Inside a pedestal's door, near its upper and lower corner, a flat lock rod 18 mm wide slides up and down and needs a fixed support that also holds it against the pull of the door's seal. The support stands on the inner face of the door's 2 mm steel skin, and the rod's sliding plane lies 67.3 mm from that face. A shoulder screw passes through the rod's slot on the support's axis, with a shoulder 8 mm in diameter and an M6 thread 7 mm long, and pulls along the axis with about 63 N; as the door swings, the support passes through an opening whose edge is 12.5 mm from the axis. The door is coated for outdoor use, and 300 supports are needed a year.

The load is a light pull along the axis, so a plain round post will do. I saw it from 20 mm steel bar to 67.3 mm, and its free end is the sliding face.

The diameter has limits on both sides. It should be more than the rod's 18 mm, so that the rod is carried over its whole width and doesn't rock. And it must stay under 25 mm to pass the opening. With 20 mm there are 2.5 mm to spare at the edge. The same 20 mm spread the pull over a weld about 63 mm round, which suits a skin of only 2 mm.

An M6 hole, 18 mm deep, takes the shoulder screw, whose shoulder seats on the end face. The post is steel so that it can be welded to the door, and is primed and powder coated with it. The sliding end is masked, because paint there would add to the length and rub off under the rod.

CAD program (FreeCAD, mm):

```python
"""Rod guide. Stands on the door's skin; a rod slides on its end, z = 0."""

import FreeCAD as App
import Part
from FreeCAD import Vector

DOOR_GAP = 3.3
FRAME_T = 2
CAM_T = 6
ROD_T = 8
GUIDE_D = 20
GUIDE_TAP = 18
CHARGER_T = 2
CHARGER_DOOR_D = 50

ROD_Y = CHARGER_DOOR_D + DOOR_GAP + FRAME_T + CAM_T + ROD_T

DOWN = Vector(0, 0, -1)

guide = Part.makeCylinder(GUIDE_D / 2, ROD_Y - CHARGER_T, Vector(0, 0, 0), DOWN)
guide = guide.cut(Part.makeCylinder(6 / 2, GUIDE_TAP, Vector(0, 0, 0), DOWN))  # M6

result = guide
Part.show(result)
```
